Design the cover for a pulley housing at the end of a linear module. It keeps cables and tools out of the belt and comes off for belt work. Twenty a year are needed.

- The housing is 42 wide, 44 high and 48.5 long from the rail's end. Its chamber is open at the top, at the outer end and at the bottom, with cheeks 8 thick on both sides. The bottom stands 3 above the machine's deck, which reaches past the housing all round.
- In the outer end there are two M3 threads, 34 apart and 28 above the housing's lower edge.
- The pulley's flange reaches to 3.5 mm below the housing's top.
- Plates and a motor mount are screwed to the housing's sides, so nothing may stand out there.
- There is no load but handling. Indoor use, in view of visitors.

The deck covers the open bottom but for a gap of 3 mm. That leaves two neighbouring faces open, so one strip with one bend covers both. I use 1.5 mm aluminium 5052, which takes a bend of 1.5 mm inside radius, laser cut and black anodised. The strip is 41.6 mm wide, 0.2 mm inside each side of the housing, so it can't foul the side plates.

One leg covers the outer end and takes both screws in 3.4 mm holes; it alone locates the lid. The other runs back 50 mm overall to the rail's end. It stands 1.5 mm above the housing, and it clears the pulley's flange by 5 mm. That gap takes a bend up to 1.8° too tight; at the usual tolerance of 1° the leg's end drops 0.82 mm and stays 0.68 mm clear of the housing.

The bend starts 44 mm above the lower edge, level with the housing's top. If it started 0.8 mm lower, its inside radius would overlap the housing's sharp top edge by about 0.2 mm, and the lid wouldn't seat. The upper leg would also stand only 0.7 mm above the housing, too little for a bend 1° too tight. No housing needs filing.

The model, in CadQuery:

```python
"""Lid. The outer leg lies flat, its outside on z = 0; y = 0 is the housing's lower edge, and the rail's end is at z = 50."""

import cadquery as cq

SIDES = (-1, 1)
CLEAR = {3: 3.4, 4: 4.5, 5: 5.5, 6: 6.6}
END_L, BLOCK_W, BLOCK_Z0, BLOCK_Z1, AXIS_Z = 50, 42, 3, 47, 31
LID_T = 1.5
LID_SCREW_Y = 17

LID_BEND = BLOCK_Z1 - BLOCK_Z0  # level with the housing's top, so that the inside radius clears its sharp edge
LID_HOLES = [(s * LID_SCREW_Y, AXIS_Z - BLOCK_Z0) for s in SIDES]

t = LID_T
r = LID_T
outside = LID_BEND + r + t

# From the block's lower outer edge, up its end and over its top.
lid = (
    cq.Workplane("YZ")
    .moveTo(0, 0)
    .lineTo(LID_BEND, 0)
    .tangentArcPoint((outside, r + t), relative=False)
    .lineTo(outside, END_L)
    .lineTo(outside - t, END_L)
    .lineTo(outside - t, r + t)
    .tangentArcPoint((LID_BEND, t), relative=False)
    .lineTo(0, t)
    .close()
    .extrude((BLOCK_W - 0.4) / 2, both=True)
    .edges("(|Z and <Y) or (|Y and >Z)")
    .fillet(1.5)
)

holes = cq.Workplane("XY").pushPoints(LID_HOLES).circle(CLEAR[3] / 2).extrude(t)

result = lid.cut(holes)
```
